Behind the middle of a flying wing, the upper covering stops at a notch where the fan sits. The film's edge there needs something firm to be ironed to, on each side of the keel.

Positions in mm, x from the centreline and y aft from the wing's apex:

- a ledge beside the keel ends at x = 9
- the pylon rib's inboard face is at x = 53.5
- a thin upright wall closes the notch, with its front face at y = 450, and its top is level with the wing's surface
- the upper surface here falls 17° toward the rear and rises 6° outboard
- ahead of the wall the space under the film is free

The film is 0.05 mm polyester, shrunk with heat after ironing, so it pulls forward steadily. The part must lie flush with the wing's surface. Quantity: four a year.

The film pulls on a free edge 44.5 mm long, and the iron needs a flat land there. The thin wall alone offers only its top edge, so I put a flat strip ahead of it, flush with the surface.

It is 2 mm plywood. Solid wood this short could split along its grain when the film shrinks, and plywood holds its edge under the iron. In plan it is 11 mm from front to rear, which is a comfortable land and makes it stiff against the forward pull. It fills the gap from the keel's ledge to the pylon rib and is glued to the wall and the rib.

Because the surface slopes, square-cut edges would foul the upright neighbours at one face, so the outline is drawn to clear them at the nearer face. The result is a plain four-sided piece, cut by laser, which is turned over for the other side.

CAD program (CadQuery, mm):

```python
"""Notch sill, right-hand side, drawn flat in its own frame and not from the wing's apex.

The origin is next to its front inboard corner, at mid-thickness: x runs outboard, y aft along the slope, and z up, square to the wing's surface."""

from math import radians, tan
import cadquery as cq

HALF_SPAN = 1500
ROOT_CHORD, TIP_CHORD = 556, 385
SWEEP = 21
SECTION = [(ROOT_CHORD, -69, TIP_CHORD, 0), (17, -19, 11, 18), (-8, -1, -6, 11), (19, 23, 17, 60), (45, 34, 51, 95), (76, 40, 87, 160), (115, 41.5, 116, 160),
           (160, 37.5, 138, 210), (215, 29, 155, 220), (275, 16.5, 170, 200), (344, -2, 184, 270), (ROOT_CHORD, -68, TIP_CHORD, 0)]
RIB_T = 3
THIN_T = 2
PYLON_X = 55
CAP_W, LEDGE_T = 12, 5  # every edge of the film is ironed to wood: the width of cap strips and sills, and the thickness of ledges
CORE_T = 6
FACE_T = 1
PLATE_T = CORE_T + 2 * FACE_T
NOTCH_Y = 451


def tip_height(k, nose=2):
    if k == nose:
        return SECTION[k][1]
    near = k + (1 if k < nose else -1)
    (y0, z0, tip0, _), (y1, z1, tip1, _) = SECTION[near], SECTION[k]
    return tip_height(near) + (tip1 - tip0) * (z1 - z0) / (y1 - y0)


# The wing's top facet, aft of the last corner of the section
k = len(SECTION) - 2
a, b = [cq.Vector(0, y, z) for y, z, _, _ in SECTION[k:]]
rule = cq.Vector(HALF_SPAN, HALF_SPAN * tan(radians(SWEEP)) + SECTION[k][2], tip_height(k)) - a
n = rule.cross(b - a).normalized()

# Bounds of the sill on the wing: inboard and outboard, front and rear
x0, x1 = PLATE_T / 2 + LEDGE_T, PYLON_X - RIB_T / 2
y0, y1 = NOTCH_Y - CAP_W, NOTCH_Y - THIN_T / 2

# The sill's own frame, at mid-thickness; its height on the wing has no effect on the outline
origin = cq.Vector(x0, y0, 0) - n * (THIN_T / 2)
frame = cq.Plane(origin, cq.Vector(1, 0, 0) - n * n.x, n)


def corner(x, y):
    """The point of the sill's mid-plane at x, y of the wing, in the sill's frame."""
    z = origin.z - (n.x * (x - origin.x) + n.y * (y - origin.y)) / n.z
    p = frame.toLocalCoords(cq.Vector(x, y, z))
    return p.x, p.y


# A square-cut edge clears a slanted bound at the nearer of the sheet's two faces
dx, dy = abs(n.x) * THIN_T / 2, abs(n.y) * THIN_T / 2
outline = [
    corner(x0 + dx, y0 + dy),
    corner(x1 - dx, y0 + dy),
    corner(x1 - dx, y1 - dy),
    corner(x0 + dx, y1 - dy),
]

result = cq.Workplane("XY").polyline(outline).close().extrude(THIN_T / 2, both=True)
```
